This part leads granules from a drone's hopper valve to a spinning disc, and carries the gate servo and spray pump. Origin: disc axis, at the valve's underside; +y rearward.

- Valve: 42 mm throat at y = 23; four M4 x 50 screws on 88 x 44 mm about it, heads at z = -19.
- Disc: 200 mm, vane tops at z = -54. A 6 mm stirrer rises on its axis and bends into a finger, which sweeps a 13 mm radius and reaches z = -22.
- Shutter: top at z = -42.4, swinging 86 mm about the servo's axis at y = -36.
- Servo: 40.4 x 20 mm body centred at x = 10.1, ears at z = -28, holes 49.5 x 10 mm.
- Rubber lip, 2 mm thick, 48 mm wide at its shoulders, closing the chamber at x = -22.5; its foot swings outward.
- Pump: 0.4 kg, feet at z = -30, M3 on 50 x 36 mm about y = 102.
- Three M4 posts at 116 mm radius (20°, 95°, 225°), tops at z = -36, carrying under 1 kg.
- Leads: a bundle 4 mm wide along y, held on the hood by a 2.5 mm cable tie at x = 76, y = -27.
- Granules to 4 mm; fertiliser, water.
- 60 yearly.

So many neighbours at different heights would need a stack of brackets. One printed piece holds them all in line, and at 60 a year a mould with slides for its side openings would not pay. PA12 stands the water and fertiliser.

The base is a shallow cap, 196 mm across with 2.5 mm walls. Its rim passes 5 mm over the vanes, so a 4 mm granule does not jam. A tower rises from it to the valve. Its chamber is round about the stirrer and square under the throat, 42 mm wide throughout. The tower's floor runs 0.5 mm above the shutter. A slot hangs the lip by its shoulders, with the wall cut away behind its foot.

Four 13 mm columns take the valve screws, which carry the hood and what hangs on it. Ribs 16 mm wide and 6 mm thick run out to the three posts. The pump stands on a 3 mm shelf, and the servo between two bosses with pilot holes for tapping screws.

CAD program (CadQuery, mm):

```python
"""Hood. z = 0 is the top of its cap, on the disc's axis, 30 mm below the brief's origin; the tower rises to z = 30."""

import math
import cadquery as cq

CLEAR = {3: 3.4, 4: 4.5, 5: 5.5, 6: 6.6}
TANK_BOTTOM = 238
OUTLET_Y = -45
VALVE_T = 19
THROAT_D = 42
VALVE_Z = TANK_BOTTOM - VALVE_T
VALVE_BOLTS = (88, 44)
DISC_Y = -68
HOOD_Z = 189
HOOD_R, HOOD_H, HOOD_WALL, HOOD_EAR, COLUMN_D, COLUMN_SEAT = 98, 19, 2.5, (16, 6), 13, 11
SPREADER_POST_R, SPREADER_POSTS, EAR_SINK = 116, (20, 95, 225), 2.5
SERVO_CASE = (40.4, 20, 36.7)
SERVO_EAR_T = 2.5
SERVO_HOLES = (49.5, 10)
SERVO_AXIS = 10.1
HORN_FACE = 16.9
SERVO_Y, SERVO_Z, SERVO_BOSS = -104, 193.5, (8, 11.5)
GATE_FROM = 43
GATE_GAP = 0.5
GATE_WALL = 6
GATE_ROOF = (18, 3)
SHUTTER_TOP = SERVO_Z - HORN_FACE
LIP_T, LIP_X, LIP_SHOULDER, LIP_PLAY = 2, -22.5, (48, 20), 0.3  # the shutter closes under rubber, which gives way to a caught granule
STIRRER_D = 6
PUMP_AT = (0, 34, HOOD_Z)
PUMP_FROM = -67
PUMP_TO = 56
PUMP_W = 52
PUMP_FEET = (50, 36)
TIE_SLOT = (2.4, 4)
HOOD_TIE, HOOD_TIE_AT = (4, 4.4), (76, -95)


def polar(r, angle, about=(0, 0)):
    return about[0] + r * math.cos(math.radians(angle)), about[1] + r * math.sin(math.radians(angle))


def corners(pitch, about=(0, 0)):
    return [(about[0] + i * pitch[0] / 2, about[1] + j * pitch[1] / 2) for i in (-1, 1) for j in (-1, 1)]


def at(x, y, z):
    return cq.Workplane("XY", origin=(x, y, z))


def tie_slots(bundle, place, depth):
    """The two slots beside a bundle that runs along Y."""
    return (
        at(*place, 0)
        .rarray(bundle[0] + TIE_SLOT[0], 1, 2, 1)
        .rect(*TIE_SLOT)
        .extrude(-depth)
        .edges("|Z")
        .fillet(0.8)
    )


SPREADER_POST_AT = [polar(SPREADER_POST_R, angle) for angle in SPREADER_POSTS]
SERVO_MID = SERVO_AXIS - SERVO_CASE[0] / 2

outlet, servo, pump_y = OUTLET_Y - DISC_Y, SERVO_Y - DISC_Y, PUMP_AT[1] - DISC_Y
top, floor, r = VALVE_Z - HOOD_Z, SHUTTER_TOP + GATE_GAP - HOOD_Z, THROAT_D / 2


def chamber(z, height):  # round about the stirrer, square under the throat
    return (
        at(0, 0, z)
        .moveTo(-r, 0)
        .threePointArc((0, -r), (r, 0))
        .lineTo(r, outlet + r)
        .lineTo(-r, outlet + r)
        .close()
        .extrude(height)
    )


hood = cq.Workplane("XY").circle(HOOD_R).extrude(-HOOD_H).faces(">Z").edges().fillet(3)
hood = hood.cut(at(0, 0, -HOOD_WALL).circle(HOOD_R - HOOD_WALL).extrude(-HOOD_H))
shelf = (  # the pump's shelf
    at((PUMP_FROM + PUMP_TO) / 2, pump_y - 5, 0)
    .rect(PUMP_TO - PUMP_FROM, PUMP_W + 10)
    .extrude(-3)
    .edges("|Z")
    .fillet(6)
)
hood = hood.union(shelf)
for angle in SPREADER_POSTS:  # ribs that end in the ears
    rib = (
        cq.Workplane("XY")
        .transformed(rotate=(0, 0, angle))
        .center(SPREADER_POST_R / 2, 0)
        .slot2D(SPREADER_POST_R + HOOD_EAR[0], HOOD_EAR[0])
        .extrude(-HOOD_EAR[1])
    )
    hood = hood.union(rib)

tower = (
    at(0, -r - HOOD_WALL, floor)
    .rect(THROAT_D + 2 * GATE_WALL, THROAT_D + outlet + HOOD_WALL + GATE_WALL, centered=(True, False))
    .extrude(top - floor)
    .edges("|Z and <Y")
    .fillet(r)
)
hood = hood.union(tower)
hood = hood.cut(chamber(floor + HOOD_WALL, top - floor - HOOD_WALL - GATE_ROOF[1]))
# open under the valve body, roofed in front of it
roof = at(0, GATE_ROOF[0] - 2 * r - HOOD_WALL, top).rect(THROAT_D, r, centered=(True, False)).extrude(-GATE_ROOF[1])
hood = hood.cut(chamber(top - GATE_ROOF[1], GATE_ROOF[1]).cut(roof))
# the gate's opening, and the stirrer's hole
hood = hood.cut(chamber(floor, HOOD_WALL).cut(at(0, servo, floor).circle(GATE_FROM).extrude(HOOD_WALL)))
hood = hood.cut(at(0, 0, floor).circle(STIRRER_D / 2 + GATE_GAP).extrude(HOOD_WALL))

lip = at(LIP_X - LIP_T - LIP_PLAY, outlet, top)
hood = hood.cut(
    lip.rect(LIP_T + LIP_PLAY, LIP_SHOULDER[0] + LIP_PLAY, centered=(False, True)).extrude(-LIP_SHOULDER[1])
)
hood = hood.cut(lip.rect(GATE_WALL, THROAT_D, centered=(False, True)).extrude(floor - top))
# the lip's foot swings out here
hood = hood.cut(at(LIP_X, outlet, -HOOD_WALL).rect(2 * GATE_WALL, THROAT_D).extrude(-HOOD_H))

columns = corners(VALVE_BOLTS, (0, outlet))
hood = hood.union(at(0, 0, 0).pushPoints(columns).circle(COLUMN_D / 2).extrude(top))
hood = hood.cut(at(0, 0, 0).pushPoints(columns).circle(CLEAR[4] / 2).extrude(50, both=True))
hood = hood.cut(at(0, 0, COLUMN_SEAT).pushPoints(columns).circle(4).extrude(-HOOD_H))

ears = at(-SERVO_MID, servo, SERVO_Z - SERVO_EAR_T - HOOD_Z)
hood = hood.union(ears.rarray(SERVO_HOLES[0], 1, 2, 1).rect(SERVO_BOSS[0], SERVO_CASE[1]).extrude(-SERVO_BOSS[1]))
hood = hood.cut(ears.rect(SERVO_CASE[0] + 0.6, SERVO_CASE[1] + 0.6).extrude(-SERVO_BOSS[1]))
hood = hood.cut(ears.rarray(*SERVO_HOLES, 2, 2).circle(2.8 / 2).extrude(-SERVO_BOSS[1]))

hood = hood.cut(at(0, 0, 0).pushPoints(SPREADER_POST_AT).circle(CLEAR[4] / 2).extrude(-HOOD_EAR[1]))
hood = hood.cut(at(0, 0, 0).pushPoints(SPREADER_POST_AT).circle(4.25).extrude(-EAR_SINK))
hood = hood.cut(
    at(0, 0, 0).pushPoints(corners(PUMP_FEET, (0, pump_y))).circle(CLEAR[3] / 2).extrude(-HOOD_EAR[1])
)
hood = hood.cut(tie_slots(HOOD_TIE, (HOOD_TIE_AT[0], HOOD_TIE_AT[1] - DISC_Y), HOOD_WALL))

result = hood
```
